A robot's welded aluminium hull has a removable sloping nose cover. This part runs along the inside of each side wall and gives the cover something to screw to.

Datum: the kink where the nose slope begins, measured along the slope, 15.5° down.
- Side walls: 5 mm aluminium, inside faces 330 mm apart.
- Cover: 3 mm sheet on 1 mm washers, held by M5 × 12 screws at 115 and 218 mm, 10 mm in from the wall.
- Two cross bars, 290 mm long, are welded between the left and right parts, at 2 to 22 mm and 245.5 to 265.5 mm.
- The vertical front wall meets the slope at 265.7 mm.
- Behind the kink a 10 mm thick bar on a 3° slope ends 2 mm short of it.
- Wet surroundings; the cover comes off for service.
- 40 a year.

This is a straight bar with two threads, so I saw it from 20 × 10 mm flat bar in 6061-T6, which welds to the hull. The 20 mm width fills the space between the wall and the ends of the cross bars, and puts the screws on its centreline.

The M5 × 12 screws pass 4 mm of cover and washer, which leaves 8 mm of thread in the 10 mm bar, with no tip sticking out below.

The bar runs from 2 to 265.5 mm with square ends. At the front its top corner just clears the wall. At the kink the two slopes bring the undersides 2.2 mm closer together than the tops, so without the 2 mm gap on each side the bars would collide. The holes are tapped after welding, so heat and spatter don't spoil the threads.

CAD program (CadQuery, mm):

```python
"""Nose ledge."""

import cadquery as cq

LEDGE_W, LEDGE_T, KINK_GAP, NOSE_LEDGE_END = 20, 10, 2, 265.5
NOSE_SCREWS_X = (115, 218)

start = KINK_GAP
end = NOSE_LEDGE_END
screws = NOSE_SCREWS_X

result = (
    cq.Workplane("XY")
    .moveTo((start + end) / 2, 0)
    .rect(end - start, LEDGE_W)
    .extrude(-LEDGE_T)
    .cut(
        cq.Workplane("XY")
        .pushPoints([(x, 0) for x in screws])
        .circle(5 / 2)
        .extrude(-LEDGE_T)
    )
)
```
